The frame of a glue-dispensing machine needs an upright at each of its four corners, 800 a year. Measured from its foot, the upright stands on a 10 mm steel plate, through which the M16 stem of a levelling foot rises on its axis to 48 mm; mild steel rails 50 mm wide meet two adjacent faces, both at 0 to 50 mm, then one at 634 to 684 mm and the other at 604 to 684 mm, and all must lie flush with the upright on both sides and at the top. If the machine rocks on two corners, each upright carries half of 450 kg and of a 300 N push on the table, about 2.4 kN.

The rails are mild steel and 50 mm wide, so I take 50 x 50 x 2.5 mm S235 square tube. It welds to them directly, and its faces come flush with theirs. It has to be hollow anyway, because the foot's stem rises 48 mm inside it.

Strength doesn't decide the wall: 2,400 N on about 460 mm² is 5 MPa. The 2.5 mm gives the fillet welds of four rails enough metal.

The length is 684 mm, sawn square at both ends, so that the upright stands flat on its plate and ends level with the upper rails. It needs no drilling. The rails butt against plain faces, and the foot's hole in the plate and the open top let air out during welding and coating.

The part in FreeCAD (millimetres):

```python
"""Leg. It lies along X with its middle at the origin: the foot is at x = -342, the top at x = 342."""

import FreeCAD as App
import Part
from FreeCAD import Vector

TABLE = 800
SKIRT = 108
SKIN = 1.5
DECK = 2
FLOOR_T = 1
PANEL_PLAY = 2  # free height under the frame, so that the cabinet's sheet walls can slide over it
TUBE = 50
TUBE_WALL = 2.5
TUBE_R = 5
FRAME_LO, FRAME_HI = SKIRT + SKIN + PANEL_PLAY + FLOOR_T, TABLE - DECK - SKIN


def rounded_bar(length, h, w, r):
    """A bar along X, centred on the origin, with its long edges rounded."""
    bar = Part.makeBox(length, w, h, Vector(-length / 2, -w / 2, -h / 2))
    return bar.makeFillet(r, [e for e in bar.Edges if e.BoundBox.XLength > length / 2])


def tube(length, h=TUBE, w=TUBE, wall=TUBE_WALL, r=TUBE_R):
    outside = rounded_bar(length, h, w, r)
    inside = rounded_bar(length, h - 2 * wall, w - 2 * wall, r - wall)
    return outside.cut(inside)


result = tube(FRAME_HI - FRAME_LO)
Part.show(result)
```
